- Fixed half of the folding hinge of a drone's rotor arm.
- Datum: on the arm's axis at the knuckle's outer face; x outward along the arm, z up.
- Frame post: flat aluminium face at x = −94, from y = −40 to 26, reaching up to z = 37 and further down than that.
- Knuckle: 59 mm high, with a 1 mm washer above and below. It turns on an upright 12 mm pin at x = −66, y = 24, and folds 135° toward +y. Its flat side lies at y = −32 when the arm is out.
- Latch: an 8 mm pin at x = −14, y = −45, on a 6 mm hexagonal link. It pulls outward with 1 kN, briefly 2 kN. A lug on the knuckle begins at x = 0.
- An M8 switch senses a magnet in the knuckle's flat side at x = −48, z = 0.
- A 22 mm bundle of leads runs along the arm's axis.
- Load: 576 N upward at x = 730.
- Wet, farm chemicals. 800 a year.

The lift acts 796 mm from the pin: 458 N·m. Two lugs, 67.5 mm apart between centres, take it as 6.8 kN each. On a 12 mm pin in 6.45 mm of metal that is 88 MPa of bearing pressure. I mill the cradle from 7075-T6 and hard anodise it against wear.

The pin hole is reamed through both lugs before the gap is cut, so the two stay in line. The gap is 61.1 mm, which leaves 0.1 mm over knuckle and washers.

The +y side is open for folding. On the other side an 8 mm wall stops the arm. It ends 1 mm short of the knuckle's lug, so the wall alone is the stop, and it gives a little as the latch's spring. A slotted hook on it seats the latch pin, with the link in the slot.

Four M6 screws hold the 8 mm back to the post, round a 25 mm hole for the leads. An M8 thread in the side wall takes the switch.

The model, in CadQuery:

```python
"""Hinge cradle."""

import cadquery as cq

CLEAR = {3: 3.4, 4: 4.5, 5: 5.5, 6: 6.6, 8: 9.0}
HINGE, HINGE_D, SHIM = (-66, 24), 12, 1
KNUCKLE_H = 59
KNUCKLE_SIDE = -32
CRADLE_H, CRADLE_BACK, CRADLE_WALL, CRADLE_R, CRADLE_CHAMFER = 74, -94, 8, 8.5, 4
CRADLE_SIDE = KNUCKLE_SIDE - CRADLE_WALL
CRADLE_END = -1  # clear of the knuckle's lug: the side wall alone stops the arm, and is the latch's spring
CRADLE_GAP = KNUCKLE_H + 2 * SHIM + 0.1
CRADLE_SCREWS = [(y, z) for y in (-23, 17) for z in (-17, 17)]
POST_WAY = 25
SENSOR_X, SENSOR_D = -48, 8
HOOK_SEAT, HOOK_FACE, HOOK_TOP, HOOK_SLOT_FLOOR = (-14, -45), -12.5, -51.5, -40
LEVER_W = 30
LINK_SLOT = 8.4
CROSS_PIN_D = 8
LEAD_IN = 0.5

CRADLE_PLAN = [(CRADLE_BACK, CRADLE_SIDE), (CRADLE_END, CRADLE_SIDE), (CRADLE_END, KNUCKLE_SIDE), (-40, KNUCKLE_SIDE), (-52, 37), (-71, 37), (CRADLE_BACK, 23)]
CRADLE_RELIEF = (20, 3.5)  # beyond this y the gap's corners are tighter, to pass the folded knuckle


def cradle_gap(y, r=CRADLE_R):
    """The knuckle's gap from y outward, open at the cradle's end."""
    return (
        cq.Workplane(origin=(CRADLE_BACK + CRADLE_WALL, y, 0))
        .box(98, 50 - y, CRADLE_GAP, centered=(False, False, True))
        .edges("|Y and <X")
        .fillet(r)
    )


cradle = cq.Workplane(origin=(0, 0, -CRADLE_H / 2)).polyline(CRADLE_PLAN).close().extrude(CRADLE_H)
cradle = cradle.edges(cq.selectors.NearestToPointSelector((-40, KNUCKLE_SIDE, 0))).fillet(10)
cradle = (
    cradle.edges(
        cq.selectors.BoxSelector((-53, 36, -1), (-51, 38, 1))
        + cq.selectors.BoxSelector((-72, 36, -1), (-70, 38, 1))
    )
    .fillet(12)
)
cradle = cradle.edges("|X").edges("<Y").chamfer(CRADLE_CHAMFER)
cradle = cradle.cut(cradle_gap(KNUCKLE_SIDE)).cut(cradle_gap(*CRADLE_RELIEF))

hook = cq.Workplane(origin=(HOOK_FACE, HOOK_TOP, 0)).box(
    CRADLE_END - HOOK_FACE, CRADLE_SIDE - HOOK_TOP, LEVER_W, centered=(False, False, True)
)
hook_slot = cq.Workplane(origin=(HOOK_FACE - 5, HOOK_TOP, 0)).box(
    25, HOOK_SLOT_FLOOR - HOOK_TOP, LINK_SLOT, centered=(False, False, True)
)
cradle = cradle.union(hook).cut(hook_slot)

# hinge pin's reamed hole, with a lead-in at each end
r = HINGE_D / 2
pin_hole = (
    cq.Workplane("XZ", origin=(*HINGE, -CRADLE_H / 2))
    .polyline([(0, 0), (r + LEAD_IN, 0), (r, LEAD_IN), (r, CRADLE_H - LEAD_IN), (r + LEAD_IN, CRADLE_H), (0, CRADLE_H)])
    .close()
    .revolve(360, (0, 0), (0, 1))
)
seat = cq.Workplane(origin=(*HOOK_SEAT, -LEVER_W / 2)).circle(CROSS_PIN_D / 2).extrude(LEVER_W)
sensor_hole = cq.Workplane("XZ", origin=(SENSOR_X, CRADLE_SIDE, 0)).circle(SENSOR_D / 2).extrude(-CRADLE_WALL)
back_holes = (
    cq.Workplane("YZ", origin=(CRADLE_BACK, 0, 0))
    .circle(POST_WAY / 2)
    .pushPoints(CRADLE_SCREWS)
    .circle(CLEAR[6] / 2)
    .extrude(CRADLE_WALL)
)
cradle = cradle.cut(pin_hole).cut(seat).cut(sensor_hole).cut(back_holes)

result = cradle
```
